- Top of a robot's lift: it raises a locker cart. 200 a year.
- Datum: base centre, x right as seen from the front, y rearward.
- Actuator bracket below, two M5 at (±20, 80).
- Four 16 mm guide rods below, tapped M6: x ±105, y -60 and 220. Someone leaning on the cart puts 17 N m into each.
- The cart's flat pan lies on top. Its two cross tubes, at y -60 and 220, bring 422 N; they are open from below over rods and cones.
- Locating cones, M6: x ±160, same y.
- Bolt locks on top, M4: (145, -22), (125, 14), (-145, 182), (-125, 146). Their cables pass down through the plate at (135, -4) and (-135, 164).
- Contact block, 30 x 16 mm, rises at (0, 170) from a sealed flange below the plate, 66 x 58 mm; M4 at y 148 and 192. Beside it, at x ±22, two screw heads 7.6 mm wide hang 2.2 mm below the pan.
- An inductive sensor looks up at (30, 122).
- Lowered, it lies in a recess: x ±214, y -216 to 294, rear corners cut from (±214, 217) to (±137, 294).
- Cover screws beneath, heads 9.5 mm: (±190, -170), (±190, 150); reachable.
- Spills must not drip through within x ±45, y 43 to 213.

The cart rests on two lines, 140 mm either side of the actuator, so the plate works in bending. Each line brings 211 N: 211 x 0.14 = 29.5 N m. At the middle about 249 mm of width remain between windows and screw holes. In 4.76 mm plate that gives 940 mm³ and 31 MPa on average, with a droop of some 1.3 mm. A lean's 17 N m bends it harder beside each rod, to an estimated 90 MPa, still to be tested; that is a third of 6061-T6's yield.

It is laser-cut, then drilled and tapped in a jig. The outline is 420 x 502 mm with cut rear corners, 4 mm clear of the recess.

The bracket's screws are countersunk, since the pan lies flat over them. The rods' holes are 7.5 mm wide for M6, so the rods can settle in line before they are tightened. Four 14 mm holes pass the cover screws' heads.

Windows save weight, but none lies over the area where nothing may drip, except the one that the contact block closes. The metal over the sensor stays whole.

The model, in build123d:

```python
"""Lift plate."""

import math
from build123d import *

PLATE = 4.76
CLEAR = {3: 3.4, 4: 4.5, 5: 5.5, 6: 6.6, 8: 9}  # clearance holes, ISO 273
COVER_POST_AT = [(x, y) for x in (-190, 190) for y in (-170, 150)]
LIFT_TOP = 372
LIFT_W = 420
LIFT_FRONT = -212
LIFT_BACK = 290
LIFT_CUT = 75
CART_Y = 80
ROD_X = 105
ROD_PITCH = 280
ROD_SCREW_HOLE = 7.5
ROD_AT = [(x, CART_Y + y) for x in (-ROD_X, ROD_X) for y in (-ROD_PITCH / 2, ROD_PITCH / 2)]
CLEVIS_SCREW_X = 20
CONE_X = 160
CATCH = (30, 60, 17)
CATCH_X = 135
CATCH_GAP = 10
CATCH_SCREWS = [(-10, -12), (10, -48)]
CONTACT_Y, CONTACT_SCREW = CART_Y + 90, 22
KEY_HOLE = 12
BEARER = (372, 31.75, 44.45)
SPACER_X = 135
Z = Vector(0, 0, 1)
CUT = Mode.SUBTRACT
HALF_TURN = Rot(0, 0, 180)


def tan(degrees):
    return math.tan(math.radians(degrees))


def facing(x, y, z, way):
    """A place whose own z points that way."""
    return Plane((x, y, z), z_dir=way).location


def grid(pitch, x=0, y=0):
    return [(x + i * pitch[0] / 2, y + j * pitch[1] / 2) for i in (-1, 1) for j in (-1, 1)]


def holes(places, d, depth=400):
    """Holes along the places' z, reaching that far each way."""
    with Locations(*places):
        Cylinder(d / 2, 2 * depth, mode=CUT)


def countersinks(places, size):
    """Holes for ISO 10642 screws; each place lies on the face that takes the head."""
    with Locations(*places):
        CounterSinkHole(CLEAR[size] / 2, 1.12 * size + 0.05, PLATE + 1, 90)


def rounded(corners, plane=Plane.XY):
    """An outline through (x, y, corner radius)."""
    with BuildSketch(plane) as shape:
        Polygon(*[c[:2] for c in corners], align=None)
        for x, y, r in corners:
            if r:
                fillet(shape.vertices().sort_by_distance((x, y, 0))[0], r)
    return shape.sketch


CLEVIS_SCREWS = [(s * CLEVIS_SCREW_X, CART_Y) for s in (-1, 1)]
SPACER_AT, CONE_AT = (grid((2 * x, ROD_PITCH), 0, CART_Y) for x in (SPACER_X, CONE_X))
CATCHES = [Pos(0, CART_Y, LIFT_TOP) * turn * Pos(-CATCH_X, (ROD_PITCH - BEARER[1]) / 2 - CATCH_GAP) for turn in (HALF_TURN, Rot())]
CATCH_FEET = [tuple((c * Pos(*p)).position)[:2] for c in CATCHES for p in CATCH_SCREWS]
CATCH_LEADS = [tuple((c * Pos(0, -CATCH[1] / 2)).position)[:2] for c in CATCHES]
CONTACT_SCREWS = [(0, CONTACT_Y + s * CONTACT_SCREW) for s in (-1, 1)]


def lift_outline(grow=0, z=0):
    """The lift plate from above; its rear corners are cut off, like the recess's."""
    half, back, cut = LIFT_W / 2 + grow, LIFT_BACK + grow, LIFT_CUT + grow * (1 - tan(22.5))
    right = [(half, LIFT_FRONT - grow, 30 + grow), (half, back - cut, 30 + grow), (half - cut, back, 30 + grow)]
    return rounded(right + [(-x, y, r) for x, y, r in right[::-1]], Plane.XY.offset(z))


LIFT_SUNK, LIFT_TAPPED = {5: CLEVIS_SCREWS}, {4: CONTACT_SCREWS}


def screw_holes(sunk, tapped, way):
    for size, places in sunk.items():
        countersinks([facing(x, y, PLATE * (way.Z > 0), way) for x, y in places], size)
    for size, places in tapped.items():
        holes(places, size)


def windows(rows, r=12):
    """Openings, each (x, y, width, length)."""
    with BuildSketch() as cut:
        for x, y, w, l in rows:
            with Locations((x, y)):
                RectangleRounded(w, l, r)
    return cut.sketch


def lift_blank():
    """No window lies over the area where nothing may drip but the contacts' own, which their flange seals."""
    with BuildPart() as plate:
        extrude(lift_outline(), PLATE)
        holes(ROD_AT, ROD_SCREW_HOLE)
        holes(CONE_AT, CLEAR[6])
        holes(CATCH_FEET, CLEAR[4])
        holes(CATCH_LEADS, 8)
        holes(COVER_POST_AT, KEY_HOLE + 2)
        extrude(windows([(0, CONTACT_Y, 2 * CONTACT_SCREW + 14, 20)], 4), PLATE, mode=CUT)
        extrude(windows([(0, -140, 330, 90), (0, 252, 140, 44), *[(s * CATCH_X, CART_Y + s * 30, 80, 140) for s in (-1, 1)]]), PLATE, mode=CUT)
    return plate.part


with BuildPart() as plate:
    add(lift_blank())
    screw_holes(LIFT_SUNK, LIFT_TAPPED, Z)

result = plate.part
```
